- Covers the upper screw bearing of an electric cylinder, centres the barrel on the bearing block, and is the anvil for the lower end buffer.
- Datum: the block's top face, on the screw's axis.
- Below: a 62 mm bearing seat. The outer ring ends 5.25 mm down; the inner ring comes level with the datum and turns; rollers and cage stay inside 58 mm.
- Through the middle: a turning collar, 38 mm across and 6 mm high.
- Around: the barrel's bore, 80 H8.
- Above: a buffer, 40 mm inside and 72 mm outside, lands in a crash with roughly 50 kN (estimate).
- The block has four M4 threads on a 69 mm circle, 12° either side of the cross axis.
- Yearly need: 300.

Three diameters have to run true to each other, which makes this a lathe job, in C45 and blackened.

The pilot, 61.96 mm, enters the bearing's seat by 4 mm and stops 1.25 mm short of the outer ring. It locates and does not clamp, because the preload comes through the inner rings. The rim, 79.9 mm, centres the barrel.

Inside, a 59 mm recess clears rollers and cage and leaves 1 mm over the inner ring. The 39 mm bore passes the collar with 0.5 mm all round. At 6 mm high the top is level with the collar, so the buffer meets a flat face.

Four M4 screws are countersunk flush with that face.

The weak spot is the lip over the bearing: 5 mm thick and unsupported inside the seat. It has to be proved in a crash test.

The model, in FreeCAD:

```python
"""Bearing retainer."""

import math
import FreeCAD as App
import Part
from FreeCAD import Vector

EDGE = 0.5  # lead-in chamfer of seats, spigots and rings
CLEAR = {4: 4.5, 5: 5.5, 6: 6.6, 8: 9, 10: 11}  # clearance holes, ISO 273
SUNK_HEAD = {4: (8.96, 2.5), 5: (11.2, 3), 8: (17.92, 5)}  # head and key, ISO 10642
BEARING_D = 62
RETAINER_T, RETAINER_PILOT, RETAINER_BORE = 6, 4, 39  # it centres the barrel, covers the upper bearing and meets the lower stop ring
RETAINER_PILOT_D, RETAINER_ROOM, RETAINER_GAP = BEARING_D - 0.04, 59, 1  # clear of the rollers and their cage
RETAINER_PCD = 69
RETAINER_SPREAD = 12  # its screws stand in pairs, so many degrees either side of the cross axis, which is X here
BORE = 80
SPIGOT_D = BORE - 0.1


def on_circle(d, angles):
    return [(d / 2 * math.cos(math.radians(a)), d / 2 * math.sin(math.radians(a))) for a in angles]


RETAINER_HOLES = on_circle(RETAINER_PCD, [end + side * RETAINER_SPREAD for end in (0, 180) for side in (-1, 1)])


def chamfered(points):
    """A chain of (diameter, z) or (diameter, z, chamfer) corners, with the chamfers cut."""
    chain = []
    for k, (d, z, *size) in enumerate(points):
        if not size:
            chain.append((d, z))
            continue
        for other in (points[k - 1], points[(k + 1) % len(points)]):
            share = size[0] / math.hypot((other[0] - d) / 2, other[1] - z)
            chain.append((d + (other[0] - d) * share, z + (other[1] - z) * share))
    return chain


def half_section(*points):
    """The face of a turned piece, to be revolved about Z."""
    corners = [Vector(d / 2, 0, z) for d, z in chamfered(points)]
    return Part.Face(Part.makePolygon(corners + corners[:1]))


retainer = half_section((RETAINER_ROOM, -RETAINER_PILOT), (RETAINER_PILOT_D, -RETAINER_PILOT, EDGE), (RETAINER_PILOT_D, 0), (SPIGOT_D, 0, EDGE), (SPIGOT_D, RETAINER_T, EDGE),
                        (RETAINER_BORE, RETAINER_T, EDGE), (RETAINER_BORE, RETAINER_GAP), (RETAINER_ROOM, RETAINER_GAP)).revolve(Vector(0, 0, 0), Vector(0, 0, 1), 360)
head_r = SUNK_HEAD[4][0] / 2
for x, y in RETAINER_HOLES:
    retainer = retainer.cut(Part.makeCylinder(CLEAR[4] / 2, RETAINER_T + 2, Vector(x, y, -1)))
    retainer = retainer.cut(Part.makeCone(0, head_r, head_r, Vector(x, y, RETAINER_T - head_r)))  # 90 degree countersink

result = retainer
Part.show(result)
```
